A robot lifts itself on two swinging arms, each with a wheel at its tip and a belt inside. This is the arm's outer, load-bearing plate. Datum is the swing axis; u points to the tip.

- Hub on the swing shaft at (0, 0): 26 mm pilot, six M4 on a 38 mm circle, the first at 30 degrees. Up to 62 N m.
- Wheel bearing housing at (222.2, 0): 27 mm pilot, four M4 on a 43 mm circle at 45 degrees; its barrel is 54 mm across. It must shift from -1 to +3 mm in u to tension the belt.
- Spacers to the inner guard, M4: (90, ±26) and (178, 0). The last also carries, on the plate's outer face, the cam that pushes the bearing housing outward.
- The belt's pitch radius is 70 mm at the shaft and 35 at the tip; its teeth reach 3.4 mm inside.

The wheel's middle is 95 mm outboard of the plate's inner face. It may carry the whole robot, 250 N, in any direction in the plate's plane. Outdoors; eight a year.

The wheel stands far outboard, so bending across the plate decides its thickness. With the arm pointing straight down, 250 N acts 93 mm from the plate's middle and gives 23 N m. Just before the bearing housing, the plate is 65 mm wide. At 4.76 mm thick it sees 95 MPa, about a third of the yield of 6061. A 2.28 mm plate would see over 400 and fold.

It is laser-cut and anodised. The outline tapers with the belt, 7 mm inside its pitch line, so the teeth pass with 3.6 mm to spare at the shaft. The tip's arc is centred on the middle of the housing's travel, 1 mm beyond its nominal place, so the teeth have 2.6 mm there, and 1.6 mm with the housing fully in.

The housing's pilot runs in a slot 27.4 mm wide, and its four screws in slots of 4.5 mm. All have 4 mm of travel, which covers the tensioning range. At the shaft, a 26.4 mm hole centres the hub, and six screws share the torque: 62 / (6 x 0.019) = 544 N each.

The model, in CadQuery:

```python
"""Flipper plate."""

import math
import cadquery as cq

PLATE = 4.76
CUT_PLAY = 0.4  # of a pilot in a cut hole
CLEAR = {3: 3.4, 4: 4.5, 5: 5.5, 6: 6.6}
TOOTH_PITCH = 10
PULLEY_TEETH = 44
TIP_TEETH = 22
FLIPPER_TEETH = 78
PLATE_EDGE = 7  # the side plates end so far inside the pitch line, where a belt that is pushed in cannot reach them
FLIPPER_SPACERS = [(90, 26), (90, -26), (178, 0)]  # the last also carries the cam
FLIPPER_HUB = (50, 7, 26, 38)  # flange, its thickness, boss and pilot, bolt circle
HOUSING_PILOT = 27
TIP_HOUSING = (54, 20, 52, 43)  # barrel, its length, end of the cone, bolt circle
TIP_TRAVEL = (-1, 3)  # tensions the flipper's belt


def polar(radius, angle):
    return radius * math.cos(math.radians(angle)), radius * math.sin(math.radians(angle))


def bolt_circle(diameter, count=4, start=45, centre=(0, 0)):
    return [(centre[0] + x, centre[1] + y) for x, y in (polar(diameter / 2, start + 360 * k / count) for k in range(count))]


def belt_centres(teeth, large, small):
    """The distance between two pulleys at which a belt of so many teeth is taut."""
    centres = teeth * TOOTH_PITCH / 2
    for _ in range(20):
        lean = math.asin((large - small) / centres)
        centres = (teeth * TOOTH_PITCH - math.pi * (large + small) - 2 * lean * (large - small)) / (2 * math.cos(lean))
    return centres


PULLEY_R = PULLEY_TEETH * TOOTH_PITCH / math.tau
TIP_R = TIP_TEETH * TOOTH_PITCH / math.tau
FLIPPER_L = belt_centres(FLIPPER_TEETH, PULLEY_R, TIP_R)
TIP_SLOT = (FLIPPER_L + sum(TIP_TRAVEL) / 2, 0)


def belt_outline(small, centres, lift=0):
    """What a belt encloses, to so far outside its pitch line."""
    large, small = PULLEY_R + lift, small + lift
    way = math.degrees(math.acos((large - small) / centres))
    x1, y1 = polar(large, way)
    x2, y2 = polar(small, way)
    return (
        cq.Workplane("XY")
        .moveTo(x1, -y1)
        .lineTo(centres + x2, -y2)
        .threePointArc((centres + small, 0), (centres + x2, y2))
        .lineTo(x1, y1)
        .threePointArc((-large, 0), (x1, -y1))
        .close()
    )


def flipper_outline():
    return belt_outline(TIP_R, TIP_SLOT[0], -PLATE_EDGE)


travel = TIP_TRAVEL[1] - TIP_TRAVEL[0]
pilot = HOUSING_PILOT + CUT_PLAY
plate = (
    flipper_outline()
    .extrude(PLATE)
    .faces(">Z")
    .workplane(origin=(0, 0, PLATE))
    .pushPoints([(0, 0)])
    .hole(FLIPPER_HUB[2] + CUT_PLAY)
    .pushPoints(bolt_circle(FLIPPER_HUB[3], 6, 30) + FLIPPER_SPACERS)
    .hole(CLEAR[4])
    .pushPoints([TIP_SLOT])
    .slot2D(travel + pilot, pilot)
    .cutThruAll()
    .pushPoints(bolt_circle(TIP_HOUSING[3], centre=TIP_SLOT))
    .slot2D(travel + CLEAR[4], CLEAR[4])
    .cutThruAll()
)

result = plate
```
